A needle gripper's head stands on soft fibre panels with two soles, 320 a year, each of which guides twelve needles of 2 mm that slide out at 45 degrees, down and outward, and bring up to 100 N of panel weight back into the sole. From the head's middle and the contact face, the needles leave at 68, 88 and 108 mm outward and at 7 and 21 mm either side of the centre line. The head's foot, 6 mm above the face, reaches 13 mm outward, has M4 threads at 7.5 mm, 15 mm either side, and a 3 mm rib down its middle; side plates 56.2 mm apart end at 128 mm and take M3 screws at 122 mm, 6.5 mm up. Dust clings to the needles.

The sole is both foot and needle guide, so it is milled from solid 6061, and the slanted holes are drilled with the piece on an angle plate. Anodising hardens the face that rubs on the panels.

The holes are 2.3 mm for 2 mm needles. Cut at 45 degrees through 6 mm of plate, each guides its needle over 8.5 mm and scrapes off fibres as it draws back.

The plate reaches from the rib to 128 mm. At the outer end it thickens into a toe, 12 mm long and 12.5 mm high, which gives the side plates' M3 screws something to bite into. The sole is thus held at both ends. With 100 N at the middle row it bends by 2.4 N m, about 9 MPa across the holes.

Two countersunk holes take the M4 screws into the foot. The heads sink 0.2 mm below the face, so they don't mark the panel.

CAD program (CadQuery, mm):

```python
"""Sole."""

import math
import cadquery as cq

PITCH = {3: 0.5, 4: 0.7, 5: 0.8, 6: 1, 8: 1.25, 10: 1.5, 12: 1.75}  # ISO 261 coarse
TAP_DRILL = {3: 2.5, 4: 3.3, 5: 4.2, 6: 5, 8: 6.8, 10: 8.5, 12: 10.2}
CLEAR = {3: 3.4, 4: 4.5, 5: 5.5, 6: 6.6, 8: 9, 10: 11, 12: 13}  # ISO 273
DRILL_POINT = 0.3  # of the diameter, at 118 degrees
HEAD_L = 256
HEAD_T = 60
SKIN = 1.9  # side plates and covers
BODY_T = HEAD_T - 2 * SKIN
SLANT = 45  # slopes, cylinders and needles
SIN = math.sin(math.radians(SLANT))
SOLE_T, TOE_L, TOE_TOP = 6, 12, 12.5
RIB_W = 3
SOLE_SCREWS = [(-15, 7.5), (15, 7.5)]
SOLE_SINK = 0.2
SOLE_CSK = 2.24 * 4 + 2 * SOLE_SINK  # ISO 10642, M4
TOE_SCREW = (122, 6.5)
SKIN_THREAD = 7.5
NEEDLE_D = 2
NEEDLE_COLUMNS, NEEDLE_ROWS = (-21, -7, 7, 21), (68, 88, 108)  # where they leave the sole
NEEDLE_GUIDE = 2.3
U = cq.Vector(0, SIN, -SIN)  # along a needle


def drill_depth(size, thread):
    return thread + 3 * PITCH[size]


def tapped(size, thread, origin):
    """A tapped hole's cutter, running from origin along -x."""
    drill, depth = TAP_DRILL[size], drill_depth(size, thread)
    return (
        cq.Workplane("XY", origin=origin)
        .polyline([
            (0, 0),
            (0, size / 2),
            (-thread, size / 2),
            (-thread, drill / 2),
            (-depth, drill / 2),
            (-depth - DRILL_POINT * drill, 0),
        ])
        .close()
        .revolve(360, (0, 0), (1, 0))
    )


end = HEAD_L / 2
sole = (
    cq.Workplane("YZ")
    .polyline([
        (RIB_W / 2, 0),
        (end, 0),
        (end, TOE_TOP),
        (end - TOE_L, TOE_TOP),
        (end - TOE_L, SOLE_T),
        (RIB_W / 2, SOLE_T),
    ])
    .close()
    .extrude(BODY_T / 2, both=True)
)

# they guide and wipe the needles
guide = cq.Solid.makeCylinder(NEEDLE_GUIDE / 2, SOLE_T / SIN + 2 * NEEDLE_D, U * NEEDLE_D, U * -1)
for y in NEEDLE_ROWS:
    for x in NEEDLE_COLUMNS:
        sole = sole.cut(cq.Workplane(obj=guide.translate(cq.Vector(x, y, 0))))

underside = cq.Workplane(cq.Plane(origin=(0, 0, 0), xDir=(1, 0, 0), normal=(0, 0, -1)))
sole = (
    sole.copyWorkplane(underside)
    .pushPoints([(x, -y) for x, y in SOLE_SCREWS])
    .cskHole(CLEAR[4], SOLE_CSK, 90)
)

toe_hole = tapped(3, SKIN_THREAD, (BODY_T / 2, *TOE_SCREW))
sole = sole.cut(toe_hole).cut(toe_hole.mirror("YZ"))

result = sole
```
